Sound must pass through this part, the convex back of a half-round acoustic screen, and the camera sees it. Heights are from the screen's mid-height, angles from mid-back.

- Outer face at radius 192 mm, held against rail lips 8 mm high. Rail floors at ±148.3 mm; it stands on the lower one and must not touch the upper.
- End channels close the wall at ±89°; stop at least 1.5 mm short of that.
- Soft felt lies behind it.
- M4 tie bolts at ±21.69° and ±65.07°, heights ±96.8 mm, clamped between a 9 mm washer and a 7.8 mm sleeve.
- M4 cross bolts at ±19.45°, height −145.2 mm.
- A badge with two 3.6 mm studs, 54.8 mm apart, at height 79.2 mm.
- At least 50% open in its main field; 250 g at most.
- It must not dent or buzz when gripped with 10 N.
- 3,000 a year, with little money for tools.

At 250 g the sheet has to be aluminium: this one weighs about 210 g, and steel would weigh about 620 g. I use 1 mm 5052-H32, perforated with a cluster tool on a turret punch, then rolled and anodised. That avoids a dedicated perforating die.

The holes are 4 mm on a 5 mm pitch, in staggered rows 4.4 mm apart: 12.6/(5 × 4.4) = 57% open. The 4.4 mm puts the tie bolts exactly on rows 22 above and below the middle, and the column pitch puts them on columns. Each bolt then takes the place of a hole, at 4.3 mm, and leaves a web of 0.85 mm. The badge's studs use ordinary holes in row 18.

Plain margins of 3.5 mm at the top and 5.5 mm at the bottom and ends stiffen the edges. The top stops 2 mm below the rail's floor. The cross-bolt holes leave only 0.95 mm of metal below them, but the bolts clamp that strip against the rail.

The model, in FreeCAD:

```python
"""Outer skin."""

import FreeCAD as App
import Part
from FreeCAD import Vector
from math import degrees, dist

HEIGHT, ARC, WALL_R = 299, 178, 192
SKIN_T = 1
LAYER_ARC = ARC - 1.5  # the layers end inside the end strips
M4_CLOSE = 4.3
RAIL_T = 1.2
FLOOR_Z = HEIGHT / 2 - RAIL_T  # from mid-height
SKIN_EDGES = (-FLOOR_Z, FLOOR_Z - 2)
HOLE_D, HOLE_PITCH, COLUMNS, ROWS = 4, 5, 116, 65
ROW_PITCH = 4.4  # a little over 60 degree stagger, so that all tie bolts fall on holes
STEP = degrees(HOLE_PITCH / (WALL_R - SKIN_T / 2))
BOARD_ARC, ROD_Z = 29 * STEP, 22 * ROW_PITCH  # tie bolts: between their columns, and from mid-height
BOARD_ANGLES = [k * BOARD_ARC for k in (-1.5, -0.5, 0.5, 1.5)]
RODS = [(a, z) for a in BOARD_ANGLES for z in (-ROD_Z, ROD_Z)]
BOLT_ANGLES, BOLT_Z = (-13 * STEP, 13 * STEP), 4.3  # cross bolts, above the rail's underside
NOTCH_Z = BOLT_Z - HEIGHT / 2  # the cross bolts, from mid-height


def radial(angle, r, z=0):
    """A place on the wall, its z pointing out of the back."""
    turn = App.Placement(Vector(0, 0, 0), App.Rotation(Vector(0, 0, 1), angle))
    return turn * App.Placement(Vector(0, -r, z), App.Rotation(Vector(1, 0, 0), 90))


def placed(shape, placement):
    shape.Placement = placement
    return shape


def sewn(faces):
    skin = Part.Compound(faces)
    skin.sewShape()
    return skin.Shells[0]


def curved_sheet(r, t, low, high, arc=LAYER_ARC):
    corners = [(r - t, low), (r, low), (r, high), (r - t, high), (r - t, low)]
    profile = Part.Face(Part.makePolygon([Vector(x, 0, z) for x, z in corners]))
    sheet = profile.revolve(Vector(0, 0, 0), Vector(0, 0, 1), arc)
    return sheet.rotated(Vector(0, 0, 0), Vector(0, 0, 1), -90 - arc / 2)


def perforated_skin(r, row_pitch, rows, bolt_d):
    """A skin is a stack of bands, one for each row of holes, sewn between two plain margins."""
    bands = {}
    for holes in set(rows.values()):
        sheet = curved_sheet(r, SKIN_T, -row_pitch / 2, row_pitch / 2)
        upright = [f for f in sheet.Faces if f.BoundBox.ZLength > 0.01]
        *ends, inner, outer = sorted(upright, key=lambda f: f.Area)
        for side, at in ((inner, r - SKIN_T), (outer, r)):
            # the rims are flat circles
            side.cutHoles([placed(Part.Wire(Part.makeCircle(d / 2)), radial(a, at)) for a, d in holes])
            side.fix(1e-7, 1e-7, 1e-7)
        bores = [placed(Part.makeCylinder(d / 2, SKIN_T), radial(a, r - SKIN_T)).Faces[0] for a, d in holes]
        bands[holes] = sewn([inner, outer, *ends, *bores])

    field_z = len(rows) * row_pitch / 2
    top = curved_sheet(r, SKIN_T, field_z, SKIN_EDGES[1])
    bottom = curved_sheet(r, SKIN_T, SKIN_EDGES[0], -field_z)
    for a in BOLT_ANGLES:
        bottom = bottom.cut(placed(Part.makeCylinder(bolt_d / 2, 3 * SKIN_T), radial(a, r - 2 * SKIN_T, NOTCH_Z)))

    faces = [f for f in top.Faces if f.BoundBox.ZMax > field_z + 0.01]
    faces += [f for f in bottom.Faces if f.BoundBox.ZMin < -field_z - 0.01]
    for z, holes in rows.items():
        faces += bands[holes].copy().translated(Vector(0, 0, z)).Faces
    return Part.Solid(sewn(faces))


def hole_rows(d, bolt_d, step, row_pitch, columns, rows):
    """Each row's height, and the angle and size of its holes. A tie bolt takes the place of a hole."""
    field = {}
    for k in range(-(rows // 2), rows // 2 + 1):
        z = k * row_pitch
        count = columns - round((z - ROD_Z) / row_pitch) % 2
        angles = [(i - (count - 1) / 2) * step for i in range(count)]
        field[z] = tuple((a, bolt_d if any(dist((a, z), rod) < 0.1 for rod in RODS) else d) for a in angles)
    return field


rows = hole_rows(HOLE_D, M4_CLOSE, STEP, ROW_PITCH, COLUMNS, ROWS)

result = perforated_skin(WALL_R, ROW_PITCH, rows, M4_CLOSE)
Part.show(result)
```
